A bracket rides on a press rod and rises past the cylinder's square head. Fingers must not be caught between them, so it has to stand further back. I need the piece between the rod's block and the bracket.

From the rod's axis: the cylinder head reaches 60 mm back, and the block's rear face, 58 wide, is 37 back. Straps and screw heads stand 6.3 mm forward of the bracket's front face. At least 25 mm must stay free between them and the head.

Four M10 screws pass from the bracket into the block, 18 to each side of the middle, in two rows 54 apart. Two 8 mm dowels on the middle line, one in each row, run through all three parts. The bracket turns the block with 220 N m about a horizontal axis square to its face, midway between the dowels, and pushes it with 1.7 kN, reversing every 5 s. One a year.

The gap sets the length. With 55 mm between block and bracket, 37 + 55 - 60 - 6.3 = 25.7 mm stays free.

The piece is a solid length of S355 bar, milled on its four sides from 80 x 60, as 78 x 58 is no stock size. It is 58 mm wide, like the block, and 78 high, which leaves 12 mm beyond each row of screws. A solid block keeps the joint stiff where four loose sleeves would let the screws bend.

The dowels carry both loads if the screws slacken: at most 220 N m / 54 mm + 1.7 kN / 2 = 4.9 kN each, or 98 MPa in an 8 mm pin. Their holes are reamed right through, so a long dowel in each lines up all three parts. The screws get 11 mm clearance holes.

After sawing, both ends are faced parallel, because any error there would tilt the bracket. The piece is then enamelled on its four sides only. The ends and the holes are masked, because paint between clamped faces creeps and lets the screws slacken.

The model, in build123d:

```python
"""Bracket spacer.

y runs back from the block's rear face, which is 37 behind the rod's axis; z runs up from midway between the dowels.
SPACER_Z and the heights of the screws and dowels are measured from a pivot on the block, 49 below that middle.
"""

import math
from typing import NamedTuple
from build123d import *

PY = (0, 1, 0)
PZ = (0, 0, 1)
SIDES = (-1, 1)
CLEAR = {4: 4.5, 5: 5.5, 6: 6.6, 8: 9, 10: 11, 12: 13, 16: 17}
EDGE = 0.5  # lead-in at the mouth of a reamed hole


class Drilling(NamedTuple):
    """A hole. depth is that of the full diameter; thread is the tapped length, sink the mouth's diameter, overrun how far the tap goes past an open end; a flat one is bored to a flat floor."""
    at: tuple
    along: tuple
    d: float
    depth: float
    thread: float = 0
    pitch: float = 0
    ream: bool = False
    sink: float = 0
    overrun: float = 0
    flat: bool = False

    @property
    def core(self):
        """The stock drill that makes it."""
        d = self.d - self.pitch - (0.3 if self.ream else 0)
        return round(d, 1) if d <= 13 else math.ceil(d * 2 - 1e-6) / 2 - (0.5 if self.ream else 0)


def drilled(at, along, d, depth, sink=0):
    return Drilling(at, along, d, depth, sink=sink)


def reamed(at, along, d, depth):
    return Drilling(at, along, d, depth, ream=True, sink=d + 2 * EDGE)


class Bar(NamedTuple):
    """A sawn length of stock, from 0 along its axis."""
    axis: str
    section: dict
    length: float
    holes: list = []


def oblong(x0, x1, y0, y1, r=0):
    return [(x0, y0, r), (x1, y0, r), (x1, y1, r), (x0, y1, r)]


ROD_BLOCK_W = 58
BLOCK_SCREW_AT = [(s * 18, z) for z in (76, 22) for s in SIDES]
BLOCK_DOWEL_AT = [(0, 76), (0, 22)]
DOWEL_D = 8
SPACER_Z, SPACER_H, SPACER_L = 49, 78, 55
BRACKET_SPACER = Bar("Y", {"type": "rect", "w": SPACER_H, "h": ROD_BLOCK_W, "r": 2}, SPACER_L,
                     [drilled((x, 0, z - SPACER_Z), PY, CLEAR[10], SPACER_L + 1) for x, z in BLOCK_SCREW_AT] + [reamed((x, 0, z - SPACER_Z), PY, DOWEL_D, SPACER_L + 2) for x, z in BLOCK_DOWEL_AT])
ALONG = {"X": Plane.YZ, "Y": Plane.ZX, "Z": Plane.XY}
CUT = Mode.SUBTRACT


def sketch(corners):
    """A face on z = 0 through corners (x, y) or (x, y, radius)."""
    face = Face(Wire.make_polygon([c[:2] for c in corners]))
    face = face if face.normal_at().Z > 0 else -face
    for x, y, r in (c for c in corners if len(c) > 2 and c[2]):
        face = face.fillet_2d(r, [face.vertices().sort_by_distance((x, y, 0))[0]])
    return face


def disc(d):
    return Face(Wire.make_circle(d / 2))


def stock(bar):
    """The section of a sawn bar, at its start."""
    s = bar.section
    w, h, t, r = (s.get(key, 0) for key in ("w", "h", "wall", "r"))
    if s["type"] == "round":
        face = disc(s["d"])
    elif s["type"] == "angle":
        face = sketch([(0, 0), (w, 0), (w, t), (t, t), (t, h), (0, h)])
    elif s["type"] == "channel":
        face = sketch([(-w / 2, 0), (w / 2, 0), (w / 2, h), (w / 2 - t, h), (w / 2 - t, t), (t - w / 2, t), (t - w / 2, h), (-w / 2, h)])
    else:
        face = sketch(oblong(-w / 2, w / 2, -h / 2, h / 2, r))
        if s["type"] == "box":
            face = Face(face.outer_wire(), [sketch(oblong(t - w / 2, w / 2 - t, t - h / 2, h / 2 - t, r - t)).outer_wire()])
    return ALONG[bar.axis] * face


def spin(points, at=(0, 0, 0), along=PZ, mode=Mode.ADD):
    """Revolves the outline (radius, height) about a line."""
    add(Plane(at, z_dir=along) * Solid.revolve(Face(Wire.make_polygon([(r, 0, z) for r, z in points])), 360, Axis.Z), mode=mode)


def drill(holes):
    """Each hole with its mouth, its thread at the major diameter, and the drill's point."""
    for h in holes:
        r, core = h.d / 2, (h.core if h.thread else h.d) / 2
        mouth = [(h.sink / 2, 0), (r, h.sink / 2 - r)] if h.sink else [(r, 0)]
        thread = [(r, h.thread), (core, h.thread)] if h.thread else []
        spin([(0, 0), *mouth, *thread, (core, h.depth), (0, h.depth + core * math.tan(math.radians(31)) * (not h.flat))], h.at, h.along, CUT)


bar = BRACKET_SPACER

with BuildPart() as part:
    extrude(stock(bar), bar.length, dir=ALONG[bar.axis].z_dir)
    drill(bar.holes)

result = part.part
```
